A chiller's pump must never run against shut valves. A small steady flow is therefore let out of its supply pipe and back to the tank. This piece sets that flow.

- Datum: the axis of the level supply pipe, 33.7 × 2 mm stainless. The piece stands upright on it and stays there for good.
- Above sits an elbow with a G1/4 swivel nut, which takes 9 mm of thread. Its flat gasket, 12 mm outside and 8 inside, has its lower face 56 mm above the datum.
- Lagging covers the pipe to a radius of 25 mm; the nut must stay clear of it.
- Flow: 8 to 15 L/min at 5 bar.
- Grit of up to 2 mm may come along.
- 600 a year.

The flow sets the throat. At 5 bar water leaves at √(2 × 500,000 / 1000) = 32 m/s. Through a 3 mm hole with a coefficient of 0.8 that is about 11 L/min, in the middle of the range, and 2 mm grit still passes.

The throat is only 8 mm long and lies at the welded end. Above it the bore opens to 8 mm, which matches the gasket and spares a long thin drilling.

The part is turned from stainless 304 bar, 43 mm long. Its foot starts 13 mm above the pipe's axis, just inside the pipe's wall, and its top meets the gasket at 56 mm. The body is 14 mm thick for the weld. The parallel G1/4 thread starts beyond the lagging and is 3 mm longer than the nut needs. The end face is flat, since the gasket seals there and not the thread.

The part in OpenSCAD (millimetres):

```openscad
// Bypass nozzle. Its throat lies at the welded end; the other has a flat face for the elbow's gasket.
// z = 0 lies on its foot, 13 mm above the supply pipe's axis, and z points up.

$fn = 96;

G14 = 13.157;
LEAD_IN = 0.9;  // chamfer down to the thread's root
ENGAGE = 9;  // how far the pipe thread is screwed in
SPARE_THREAD = 3;  // how much further it is cut
LEVEL_REACH = 28;
SWIVEL_SEAL = [12, 8];  // the gasket in a G1/4 swivel nut
BYPASS_AT = [-133, 595];
SUPPLY_Z = 520;
BYPASS_NOZZLE_D = 14;
BYPASS_ROOT = 13;
BYPASS_BORE = 3;
BYPASS_THROAT = 8;
BYPASS_NOZZLE_L = BYPASS_AT[1] - LEVEL_REACH + ENGAGE - SUPPLY_Z - BYPASS_ROOT;

// A profile of [diameter, z] corners, revolved about z.
module turn(corners) {
    rotate_extrude()
        polygon([for (c = corners) [c[0] / 2, c[1]]]);
}

bore = SWIVEL_SEAL[1];
land = BYPASS_NOZZLE_L - ENGAGE - SPARE_THREAD;

turn([
    [BYPASS_BORE, 0],
    [BYPASS_NOZZLE_D, 0],
    [BYPASS_NOZZLE_D, land - 3],
    [G14, land - 2],
    [G14, BYPASS_NOZZLE_L - LEAD_IN],
    [G14 - 2 * LEAD_IN, BYPASS_NOZZLE_L],
    [bore, BYPASS_NOZZLE_L],
    [bore, BYPASS_THROAT],
    [BYPASS_BORE, BYPASS_THROAT]
]);
```
